- Joins two Ø15 shafts end to end inside a robot's wrist: a short one that stays, and a long one that is plugged in blind from behind and must pull out again.
- Datum: the end face of the short shaft, forward positive. Its spline is 19 long, followed by a groove. The long shaft ends at -1.5 and is splined over 24.
- Both have 23 external involute teeth, module 0.6, pressure angle 20 degrees, cut 0.04 thin for play.
- The joint turns inside another shaft, in a Ø24.5 hollow that runs from -20 to 27. The two turn at different speeds and must not touch.
- 26 N m at peak, up to 4000 rpm, greased.
- Yearly need: 150.

The teeth on both shafts are alike, so one hole broached right through serves both. That makes the piece a plain sleeve, turned and bored in one chucking from 42CrMo4, so that its outside runs true to the hole.

It is 38 long and centred on the joint: 19 on the short shaft, which is its whole spline, and 17.5 on the long one. With the chamfers off, about 14.5 of the latter works. At 1 mm of tooth depth, 26 N m presses the flanks with 26 000 / (6.9 x 23 x 14.5) = 11 MPa.

The outside is Ø21. That leaves 1.75 all round in the hollow and 2.8 of wall outside the teeth, where peak torque gives about 20 MPa of shear.

Retaining compound fixes it to the short shaft, and the long one stays free to slide. The 1.5 mm chamfer at the mouth guides that shaft in.

The broach has true involute flanks of 20 degrees, which the model follows in short chords to within 0.003. Only two straight lines to a flank would be too coarse: near the foot of the shafts' teeth they would stand 0.02 proud of the involute, which is all the play that a flank has. The bore is Ø13 and no smaller: the involute begins only at Ø12.97, and below it the hob leaves fillets on the shafts that the hole's teeth would foul. From Ø13 to Ø15 the 1 mm of tooth depth remains.

The part in CadQuery (millimetres):

```python
"""Coupling. z points forward and counts from the wrist's centre; the short shaft's end face, the datum, lies at z = -226."""

import math
import cadquery as cq


def polar(radius, angle):
    return radius * math.cos(math.radians(angle)), radius * math.sin(math.radians(angle))


def flank(module, teeth, count):
    """Points (radius, half angle) up an involute tooth, from its root or base circle to its tip."""
    pitch = module * teeth / 2
    base, involute = pitch * math.cos(math.radians(20)), lambda a: math.tan(a) - a
    low = max(base, pitch - 1.25 * module)
    radii = [low + (pitch + module - low) * k / (count - 1) for k in range(count)]
    return [
        (r, math.degrees(math.pi * module / (4 * pitch) + involute(math.radians(20)) - involute(math.acos(min(1, base / r)))))
        for r in radii
    ]


SPLINE_MODULE = 0.6
SPLINE_CLEAR = 0.15


def spline_teeth(d):
    return round(d / SPLINE_MODULE) - 2


def spline_bore(d):
    """The hole that is broached for a shaft of that diameter. It stays outside the base circle, where the involute begins."""
    base = SPLINE_MODULE * spline_teeth(d) * math.cos(math.radians(20))
    return max(d - 4 * SPLINE_MODULE, math.ceil(10 * base) / 10)


def broach_outline(d):
    """The corners of the broach."""
    teeth = spline_teeth(d)
    side = flank(SPLINE_MODULE, teeth, 9)  # so many points keep the chords within 0.003 of the involute
    (r0, a0), (r1, a1) = side[-2:]
    side.append((r1 + SPLINE_CLEAR, a1 + (a1 - a0) * SPLINE_CLEAR / (r1 - r0)))
    return [polar(r, 360 * k / teeth + s * a) for k in range(teeth) for s in (-1, 1) for r, a in side[::-s]]


DRIVE_D = {4: 45, 5: 30, 6: 15}

J6_SHAFT_END = -226
COUPLING_Z = (J6_SHAFT_END - 19, J6_SHAFT_END + 19)
LENGTH = COUPLING_Z[1] - COUPLING_Z[0]

base_plane = cq.Plane(origin=(0, 0, COUPLING_Z[0]))

body = (
    cq.Workplane(base_plane)
    .circle(21 / 2)
    .circle(spline_bore(DRIVE_D[6]) / 2)
    .extrude(LENGTH)
    .faces("<Z or >Z")
    .edges(cq.selectors.RadiusNthSelector(0))
    .chamfer(1.5)
    .faces("<Z or >Z")
    .edges(cq.selectors.RadiusNthSelector(-1))
    .chamfer(0.5)
)

broach = cq.Workplane(base_plane).polyline(broach_outline(DRIVE_D[6])).close().extrude(LENGTH)

result = body.cut(broach)
```
